The load bed of a farm cart takes four fruit crates of 600 x 400 mm, 227 kg in all, which stand on eight aluminium tubes, 20 mm square and 902 mm long, welded across it at a pitch of 139 mm. From the centre of its underside, two steel rails support it between 141 and 178 mm to each side, with M6 threads at 160 mm across and 380 mm toward each end, and ledges carry its ends from 575 mm outward. Bumper blocks stand 611 mm from the centre, 412 to 456 mm out and 11 to 31 mm up, and may push a corner with 1,800 N; rain must drain, the bed comes off by hand, and 200 are needed a year.

Crates covering 800 x 1,200 mm need a rim round them, and the bumper blocks need something firm 1 mm away. A pan of 914 x 1,220 mm outside gives both. It is folded from 3 mm 5052, which doesn't rust and welds to the tubes.

Its walls are 57 mm high, so 34 mm stand above the tubes and keep the crates in. The blocks press beside the side walls, and 1,800 N along a wall of 57 x 3 mm is only about 11 MPa. The end walls lap over the sides for the corner welds.

As the tubes carry the crates, most of the floor outside the rails can go. Two large windows save about 3.4 kg and let rain and leaves through; a middle strip stays on the rails, with ledges round the edge. Small holes drain the ledges. Four 9 mm holes over the rails' threads take hand screws with some play.

The part in build123d (millimetres):

```python
"""Tray pan."""

from build123d import *

TRAY_W = 914
TRAY_L = 1220
TRAY_H = 57
TRAY_T = 3
SEAM_GAP = 0.2
LEDGE_SIDE, LEDGE_END, SPINE_X, WING_X, WING_Y, SPINE_Y = 51, 35, 180, 250, 310, 400
RING_X = 160
RING_Y = 380
X, Y, Z = Vector(1, 0, 0), Vector(0, 1, 0), Vector(0, 0, 1)
ZERO = Vector(0, 0, 0)
CUT = Mode.SUBTRACT


def front(y, origin=ZERO):
    """A sketch in x and z, which is extruded toward -y."""
    return Plane(Y * y - origin, x_dir=X, z_dir=-Y)


def side(x, origin=ZERO):
    """A sketch in y and z, which is extruded toward +x."""
    return Plane(X * x - origin, x_dir=Y, z_dir=X)


def outline(*corners, mode=Mode.ADD):
    """A polygon in the open sketch; a corner's third number is its radius."""
    face = Face(Wire.make_polygon([corner[:2] for corner in corners]))
    for corner in corners:
        if len(corner) == 3:
            face = face.fillet_2d(corner[2], [face.vertices().sort_by_distance((*corner[:2], 0))[0]])
    add(face, mode=mode)


def both_sides(*half):
    """Half an outline, followed by its mirror image."""
    return [*half, *[(-corner[0], *corner[1:]) for corner in half[::-1] if corner[0]]]


def mirrored(*points):
    return [(way * a, b) for a, b in points for way in (-1, 1)]


def holes(points, d):
    with Locations(*points):
        Circle(d / 2, mode=CUT)


def bend(start, end, leg_a, leg_b, t, origin=ZERO):
    """A square bend along an outer corner, with an inside radius of one thickness; its legs begin 2 t from the corner."""
    with BuildSketch(Plane(Vector(start) + (leg_a + leg_b) * 2 * t - origin, x_dir=-leg_a, z_dir=leg_a.cross(leg_b))) as corner:
        Circle(2 * t)
        Circle(t, mode=CUT)
        Rectangle(2 * t, 2 * t, align=Align.MIN, mode=Mode.INTERSECT)
    run = Vector(end) - Vector(start)
    extrude(corner.sketch, run.length, dir=run.normalized())


t = TRAY_T
flat_x, flat_y = TRAY_W / 2 - 2 * t, TRAY_L / 2 - 2 * t
open_x, open_y = TRAY_W / 2 - LEDGE_SIDE, TRAY_L / 2 - LEDGE_END
with BuildPart() as pan:
    with BuildSketch():
        Rectangle(2 * flat_x, 2 * flat_y)
        holes(mirrored((flat_x, -flat_y), (flat_x, flat_y)), 2 * t)  # corner reliefs, which drain the pan
        for way in (-1, 1):
            window = [(open_x, open_y, 20), (SPINE_X, open_y, 20), (SPINE_X, SPINE_Y, 10), (WING_X, WING_Y, 5)]
            outline(*[(way * x, y, r) for x, y, r in window], *[(way * x, -y, r) for x, y, r in window[::-1]], mode=CUT)
        holes(mirrored((RING_X, -RING_Y), (RING_X, RING_Y)), 9)
        holes(mirrored(*[(flat_x - 12, y) for y in (12 - flat_y, 0, flat_y - 12)]), 5)
    extrude(amount=t)
    for way in (-1, 1):
        bend((way * TRAY_W / 2, t - flat_y, 0), (way * TRAY_W / 2, flat_y - t, 0), X * -way, Z, t)
        with BuildSketch(side(way * TRAY_W / 2)):
            outline(*both_sides((flat_y - t, 2 * t), (flat_y - t, 3 * t), (flat_y + t - SEAM_GAP, 3 * t), (flat_y + t - SEAM_GAP, TRAY_H)))
        extrude(amount=-way * t)
        bend((t - flat_x, way * TRAY_L / 2, 0), (flat_x - t, way * TRAY_L / 2, 0), Y * -way, Z, t)
        with BuildSketch(front(way * TRAY_L / 2)):
            outline(*both_sides((flat_x - t, 2 * t), (flat_x - t, 3 * t), (TRAY_W / 2, 3 * t), (TRAY_W / 2, TRAY_H, 2)))
            holes([(x, 41) for x in (-165, 0, 165)], 9)
        extrude(amount=way * t)

result = pan.part
```
